Design the cover for a robot's outer arm, 1,200 a year. It keeps hands and dust off belts and motors, and it is what buyers see.

Datum: the elbow axis and the arm's deck. The deck is an L: a 50 mm radius around the elbow, and a limb 74 mm wide, rounded about the quill axis, which lies 166 mm ahead and 55 mm left.

Inside:
- a motor 78 mm ahead and 55 mm left, 163.4 mm high;
- a second motor, 9 mm behind and 55 mm left, 131.4 mm high;
- the plates that carry these two motors, 31 mm either side of the limb's middle, their corners rounded to 6 mm, up to 51.4 mm high, the rear one reaching 43 mm behind the elbow, and 1.5 mm more as its belt is tightened;
- a stop plate, 32 mm in radius about the quill, up to 45.8 mm high;
- the ball screw, 130 mm ahead, 265 mm high;
- the quill's carriage, up to 21 mm either side, reaching 243 mm, or 260 mm close around the screw, and the quill's end at 251 mm.

Over the elbow is a connector plate, its top at 165.5 mm, with M3 threads 34 mm ahead and behind. Its gland, socket and air fittings must stay reachable. Four small steel feet, bonded inside, hold it to the deck.

It swings with the arm; allow a 100 N pull. Keep it under 300 mm.

This is one deep, closed shape in a visible place, and at 1,200 a year it can carry a mould. I choose ABS, which moulds well and takes silver paint. The mould parts at the rim, and 2° of draft all round lets the cover draw straight off its core.

Only the quill and screw need height. So the cover is a low hump over the elbow, 168 mm high, and a tower over the quill, 287 mm high. One tall box would put the connectors out of reach. The hump's inside is at 165.5 mm: it rests on the connector plate and clears the motor by 2.1 mm.

The wall is 2.5 mm. Inside, it clears the stop plate by 0.9 mm, the sides of the motor plates by 1.7 mm and, with the belt tightened, the rear motor plate's outer corner by 0.9 mm, so it can't grow inward there. The bends in plan and the 4.5 mm rounded top edges stiffen it, so it has no ribs to mark the painted face. The tower's nose leans back toward the top.

A window in the hump opens round the gland, socket and fittings. Its rim is closed, so the cover must be threaded over the conduit. Two holes beside it take the top screws.

CAD program (build123d, mm):

```python
"""Cover."""

import math
from functools import cache
from build123d import *

OUTER_LINK = 175
BLADE_Y = 55  # quill, ball screw and their motors stand on this line, left of the elbow
QUILL = (math.sqrt(OUTER_LINK**2 - BLADE_Y**2), BLADE_Y)


def pairs(x, ys):
    return [(side * x, y) for y in ys for side in (1, -1)]


PLATE_Z = 270
PLATE_THICK = 13
DECK_Z = PLATE_Z + PLATE_THICK
HUMP_R, BLADE_R, CORNER_R, CREASE_R = 50, 37, 13, 5
COVER_WALL, DRAFT, EDGE_R = 2.5, 2, 4.5
HUMP_Z, TOWER_Z, TOWER_X, TOWER_LEAN, TOWER_DROP, TOWER_R = 451, 570, 102, 6, 7, 9
NOSE_LEAN = [(DECK_Z, 0), (380, 0), (477, 2.5), (574, 11)]  # height, and how far the nose falls back beyond its draft
WINDOW = [(30.5, 37), (-30.5, 37), (-30.5, -18), (-13, -34), (13, -34), (30.5, -18)]
COVER_SCREWS = pairs(34, (0,))
CUT = Mode.SUBTRACT


def level(z):
    return Plane.XY.offset(z)


def outer_outline(inset=0.0, wall=0.0, lean=0.0, z=0.0):
    """The L in plan: a round hump about the elbow and the blade out to the quill, drawn in by draft and wall."""
    hump, blade, nose = HUMP_R - inset - wall, BLADE_R - inset - wall, QUILL[0] - lean
    corner, crease, left, right = CORNER_R - inset - wall, CREASE_R + wall, BLADE_Y + blade, BLADE_Y - blade
    with BuildSketch(level(z)) as sketch:
        with BuildLine():
            CenterArc((0, 0), hump, 180, 180)
            Line((hump, 0), (hump, right - crease))
            RadiusArc((hump, right - crease), (hump + crease, right), crease)
            Line((hump + crease, right), (nose, right))
            CenterArc((nose, BLADE_Y), blade, -90, 180)
            Line((nose, left), (corner - hump, left))
            RadiusArc((corner - hump, left), (-hump, left - corner), -corner)
            Line((-hump, left - corner), (-hump, 0))
        make_face()
    return sketch.sketch


def skyline(wall):
    """What is cut from the cover's loft, seen from the side: all above the hump's top and the tower's."""
    hump, tower, rear = HUMP_Z - DECK_Z - wall, TOWER_Z - DECK_Z - wall, TOWER_X + wall
    nose, sky = QUILL[0] + BLADE_R, TOWER_Z - DECK_Z + 10
    with BuildSketch(Plane.XZ) as sketch:
        with BuildLine():
            Polyline((nose, tower - 2 * TOWER_DROP), (nose, sky), (-2 * HUMP_R, sky), (-2 * HUMP_R, hump), (rear, hump), (rear + TOWER_LEAN, tower))
            TangentArc((rear + TOWER_LEAN, tower), (nose, tower - 2 * TOWER_DROP), tangent=(1, 0))
        make_face()
        for corner, r in (((rear, hump), TOWER_R + wall), ((rear + TOWER_LEAN, tower), TOWER_R - wall)):
            fillet(sketch.vertices().sort_by_distance(corner)[0], r)
    return sketch.sketch


@cache
def cover_body(wall=0.0):
    """The cover as a solid; with its wall, the room inside."""
    slope = math.tan(math.radians(DRAFT))
    with BuildPart() as part:
        loft([outer_outline(slope * (z - DECK_Z), wall, lean, z - DECK_Z) for z, lean in NOSE_LEAN])
        extrude(skyline(wall), 2 * HUMP_R + BLADE_R, both=True, mode=CUT)
        sides = [f for f in part.faces() if f.bounding_box().min.Z < 1 < f.bounding_box().max.Z]
        roof = [f for f in part.faces() if f.bounding_box().min.Z > 1]
        fillet([e for f in sides for e in f.edges() if any(e in g.edges() for g in roof)], EDGE_R - wall)
    return part.part


def cover_openings():
    with BuildSketch(level(HUMP_Z - DECK_Z)) as sketch:
        Polygon(*WINDOW, align=None)
        fillet(sketch.vertices(), 3)
        with Locations(*COVER_SCREWS):
            Circle(1.8)
    return sketch.sketch


skin, room = cover_body(), cover_body(COVER_WALL)
with BuildPart() as part:
    add(skin)
    add(room, mode=CUT)
    extrude(cover_openings(), -COVER_WALL, mode=CUT)

result = part.part
```
